Two ball bearings, 3 x 8 x 4 mm, carry a fan rotor at 12,000 rpm, and this part holds them in line, with their outer end faces 23.2 mm apart and an axial preload of 3 N that pushes them toward each other. From the end away from the rotor, a plastic frame is moulded round the first 10.7 mm, and a stack of laminations with a 10.04 mm bore then slides on from the rotor's end and is bonded; the bearings' inner rings, 4.3 mm across, and their shields must stay free. The need is 200,000 a year.

What counts is that both seats share one axis. I turn the part from free-cutting brass in a single chucking, which also gives a clean bore for the bearings that a moulded seat would not hold.

The outside is 10 mm, so the laminations slide on with 0.04 mm of play for the adhesive. Each end has an 8 mm seat, 4 mm deep, to H6, which brings the bearings flush with the ends. Between them the bore is 7 mm. That leaves a 0.5 mm shoulder, which takes the preload on the outer ring alone and stays well clear of the 4.3 mm inner ring.

The wall is 1 mm at the seats and 1.5 mm between them. Both seats have a 0.3 mm lead-in for the bearings, and the rotor's end has one outside too, for the stack.

With a plain outside, only the plastic's shrinkage would keep the tube from turning or sliding out of the frame. So the first 9 mm from the end away from the rotor have a diamond knurl of 0.5 mm pitch, 10.2 mm over its crests, rolled before the seats are bored because the wall there is thin. The program draws it as a plain band of that diameter. The last 1.7 mm inside the frame stays plain, which keeps the knurl's raised crests clear of the mould, where it seals on the tube just beyond the frame.

CAD program (OpenSCAD, mm):

```openscad
// Bearing tube.

$fn = 96;

BEARING_OD = 8;
BEARING_W = 4;
TUBE_D = 10;
TUBE_BORE = 7;
TUBE_L = 23.2;
LEAD_IN = 0.3;
KNURL_D = 10.2;  // over the crests of a rolled diamond knurl of 0.5 pitch, drawn as a plain band
KNURL_L = 9;

bore = TUBE_BORE / 2;
seat = BEARING_OD / 2;
r = TUBE_D / 2;

module tube() {
    rotate_extrude()
        polygon([
            [seat + LEAD_IN, 0], [KNURL_D / 2, 0], [KNURL_D / 2, KNURL_L], [r, KNURL_L],
            [r, TUBE_L - LEAD_IN], [r - LEAD_IN, TUBE_L],
            [seat + LEAD_IN, TUBE_L], [seat, TUBE_L - LEAD_IN],
            [seat, TUBE_L - BEARING_W], [bore, TUBE_L - BEARING_W],
            [bore, BEARING_W], [seat, BEARING_W], [seat, LEAD_IN],
        ]);
}

tube();
```
